- Spreads the force of the screws that hold a robot's cast aluminium arm to its shoulder reducer.
- Datum: shoulder axis, on the arm's flat seat, which is 110 mm across.
- Six M12 socket screws at 40 mm radius: at −30°, 0°, 30°, 150°, 180° and 210°. Heads are 18 mm across. The arm's holes are 14.5 mm.
- A grease plug, 10 mm across, at 36 mm radius and −90°, must stay reachable.
- Each screw is tightened to 55 kN. The joint carries 1,029 N·m by friction.
- The aluminium should see no more than 150 MPa.
- Exposed to wet overspray.
- 300 a year.

Bare M12 heads would rest on a ring of only 89 mm² round each 14.5 mm hole: 55,000 / 89 = 620 MPa, far over the limit. Something stronger has to sit between.

In C45 with 13.5 mm holes, a head has 111 mm² and presses with about 495 MPa, which this steel bears. The force spreads at about 30° to the screw's axis, so through a plate of 6 mm it would reach a circle of only about 25 mm. Neighbouring screws are 20.7 mm apart, so the middle one would keep about 448 mm² of its circle, less 165 for the hole: 283 mm² of aluminium. That is 194 MPa, 29% over the limit.

The plate is therefore 10 mm thick. The circle grows to 29.5 mm and, less 6 mm² beyond the disc's edge, leaves 386 mm² of aluminium, at 142 MPa. The screws are M12 × 65: past the plate and 37 mm of arm, they reach 18 mm into the reducer.

One disc serves all six screws. At 108 mm across it takes in nearly the whole spread of every head and fits the seat. A 16 mm hole leaves the grease plug free.

The disc is laser-cut and tumbled. It is painted against the overspray, but its clamping faces are masked, since paint under a preloaded screw would creep.

The part in CadQuery (millimetres):

```python
"""Shoulder clamp plate."""

import math
import cadquery as cq

CLEAR = {3: 3.4, 4: 4.5, 5: 5.5, 6: 6.6, 8: 9, 10: 11, 12: 13.5, 16: 18}
CLAMP_T, CLAMP_D = {"Shoulder": 10, "Elbow": 6}, {"Shoulder": 108, "Elbow": 94}  # steel plates that spread the output screws' force on the aluminium

RV_40 = {"out_bolts": 80, "out_screw": 12, "spread": 30, "module": 1}
PINION_TEETH = 18
SPUR_TEETH = 54


def polar(r, angle):
    return r * math.cos(math.radians(angle)), r * math.sin(math.radians(angle))


def carrier_bolts(unit, middle=0):
    """Two groups of three, between a cycloidal reducer's cranks."""
    return [polar(unit["out_bolts"] / 2, middle + side + k * unit["spread"]) for side in (0, 180) for k in (-1, 0, 1)]


def crank_r(unit):
    return unit["module"] * (PINION_TEETH + SPUR_TEETH) / 2


joint = "Shoulder"
unit = RV_40
vent_d = 10

plate = (
    cq.Workplane("XY")
    .circle(CLAMP_D[joint] / 2)
    .extrude(CLAMP_T[joint])
    .pushPoints(carrier_bolts(unit))
    .circle(CLEAR[unit["out_screw"]] / 2)
    .cutThruAll()
    .pushPoints([(0, -crank_r(unit))])
    .circle((vent_d + 6) / 2)
    .cutThruAll()
)

result = plate
```
